Thirty times a year, a gantry needs this housing for the fixed end of a 25 mm ball screw, whose axis runs 28 mm above a machined pad with four M6 threads, at ±9 mm along the screw and ±34 mm across it. It holds a bearing pair 47 mm in diameter and 28 mm wide, with a nominal 0.5 mm of shim rings (37 x 47 mm) behind it, against 2 kN either way; a motor plate closes the outer end with M5 screws 19 mm above and below the axis and 24 mm to each side, and must clamp the pair. At the inner end a rubber ring on the screw, 42 mm in diameter, is pressed against the housing if the carriage overruns, and a bellows passes 33 mm above the axis.

The bearing bore must be round, and parallel to the foot. At thirty a year I mill the block from 6061-T6, 90 x 60 x 35 mm. Its top stands 32 mm above the axis, 1 mm under the bellows.

The 47 mm seat is 28.46 mm deep. With 28 mm of bearing and 0.5 mm of shims, the pair stands 0.04 mm proud, so the motor plate clamps it before it touches the block.

Behind the seat a 40 mm recess keeps the inner rings free. A full-depth bore of that size would leave the 42 mm rubber ring only 1 mm of rim to press on. So a back wall 5 mm thick closes it down to 28 mm, which still clears the screw.

Four M6 screws go down through the block, with sunk heads. A thrust of 2 kN at 28 mm height tips it about its end edge; the two far screws, 26.5 mm away, take about 1.1 kN each.

CAD program (build123d, mm):

```python
"""X bearing block. The screw's axis is z, the outer end is z = 0, and the foot looks along +x."""

from types import SimpleNamespace as Sizes
from build123d import *

X_DRIVE = Sizes(
    d=25, lead=20, span=1727, journal=20, fine=1, locknut=(32, 9), bearing=(47, 28), ring=29, shim=37, shoulder=40, buffer=(42, 20),
    nut=Sizes(d=40, length=57, flange=62, t=12, flats=48, holes=(18, 18), screw=6), housing=Sizes(w=70, t=40, below=28, screws=(28, 11), screw=6, play=0.6),
    block=Sizes(base=28, cap=32, h=90, t=35, bolts=(9, 34), bolt=6, sink=7, taps=(19, 24), tap=5),
    plate=(62, 8), seat=16, key=(5, 22), teeth=(18, 36), belt=(450, 15), centres=156.8, pulley_at=15, hub=(34, 12),
    motor=Sizes(watts=400, torque=1.27, flange=60, t=7, length=100, pilot=50, circle=70, screw=5, shaft=(14, 30), key=(5, 20)))
NIP = 0.04
SHIM = 0.5  # DIN 988 shim rings under each fixed pair, picked at assembly to suit its width, so that it stands out by NIP
X_LIP = (28, 5)  # bore and thickness of the X bearing block's back wall, on which the buffer bears
PITCH = {3: 0.5, 4: 0.7, 5: 0.8, 6: 1, 8: 1.25, 10: 1.5, 12: 1.75, 16: 2, 20: 2.5}
CLEAR = {3: 3.4, 4: 4.5, 5: 5.5, 6: 6.6, 8: 9, 10: 11, 12: 13.5, 16: 17.5, 20: 22}
SINK = {3: 6.5, 4: 8, 5: 10, 6: 11, 8: 14.5, 10: 18}
WAYS = {"+X": (1, 0, 0), "-X": (-1, 0, 0), "+Y": (0, 1, 0), "-Y": (0, -1, 0), "+Z": (0, 0, 1), "-Z": (0, 0, -1)}
DOWN = (Align.CENTER, Align.CENTER, Align.MAX)
CUT = Mode.SUBTRACT


def frame(origin, z, x=None):
    """A place whose z axis, and x axis if given, point the named ways."""
    return Plane(origin, WAYS[x or ("+Y" if z[1] == "X" else "+X")], WAYS[z]).location


def on(way, level, points=((0, 0),)):
    """Places on the face that looks this way; the points give the two other coordinates, in x, y, z order."""
    k = "XYZ".index(way[1])
    return [frame((*p[:k], level, *p[k:]), way) for p in points]


def corners(a, b, middle=(0, 0)):
    return [(middle[0] + s * a, middle[1] + t * b) for s in (-1, 1) for t in (-1, 1)]


def holes(places, d, depth):
    with Locations(places):
        Cylinder(d / 2, depth, align=DOWN, mode=CUT)


def tapped(places, m, depth):
    """Blind threads over their deeper core holes."""
    holes(places, round(m - PITCH[m] + 0.01, 1), depth + 2 * PITCH[m])
    holes(places, m, depth)


def counterbored(places, m, depth, sink):
    holes(places, CLEAR[m], depth)
    holes(places, SINK[m], sink)


def seat(places, d, depth):
    """A fitted bore with its lead-in."""
    holes(places, d, depth)
    with Locations(places):
        Cone(d / 2 - 0.5, d / 2 + 0.5, 1, align=DOWN, mode=CUT)


def outline(points, r=0):
    with BuildSketch() as shape:
        Polygon(*points, align=None)
        if r:
            fillet(shape.vertices(), r)
    return shape.sketch


def sweep_along(section, axis, span, mode=Mode.ADD):
    """Extrudes a section, drawn in the two other coordinates, over a span of the axis."""
    plane = {"X": Plane.YZ.offset(span[0]), "Y": Plane.XZ.offset(-span[0]), "Z": Plane.XY.offset(span[0])}[axis]
    extrude(plane * section, amount=span[1] - span[0], dir=WAYS["+" + axis], mode=mode)


def block_bolts(drive, t):
    b = drive.block
    return [(y, z - t / 2) for y in (-b.bolts[1], b.bolts[1]) for z in ((-b.bolts[0], b.bolts[0]) if t == b.t else (0,))]


drive = X_DRIVE
slip = 0
room = SHIM - NIP
lip = X_LIP

b = drive.block
with BuildPart() as housing:
    sweep_along(outline([(-b.cap, 6 - b.h / 2), (6 - b.cap, -b.h / 2), (b.base, -b.h / 2), (b.base, b.h / 2), (6 - b.cap, b.h / 2), (-b.cap, b.h / 2 - 6)]), "Z", (-b.t, 0))
    if lip:
        holes(on("+Z", 0), lip[0], b.t)
    holes(on("+Z", 0), drive.shoulder, b.t - lip[1] if lip else b.t)
    seat(on("+Z", 0), drive.bearing[0] + slip, drive.bearing[1] + room)
    tapped(on("+Z", 0, corners(*b.taps)), b.tap, 2 * b.tap + 2)
    counterbored(on("-X", -b.cap, block_bolts(drive, b.t)), b.bolt, b.cap + b.base, b.sink)

result = housing.part
```
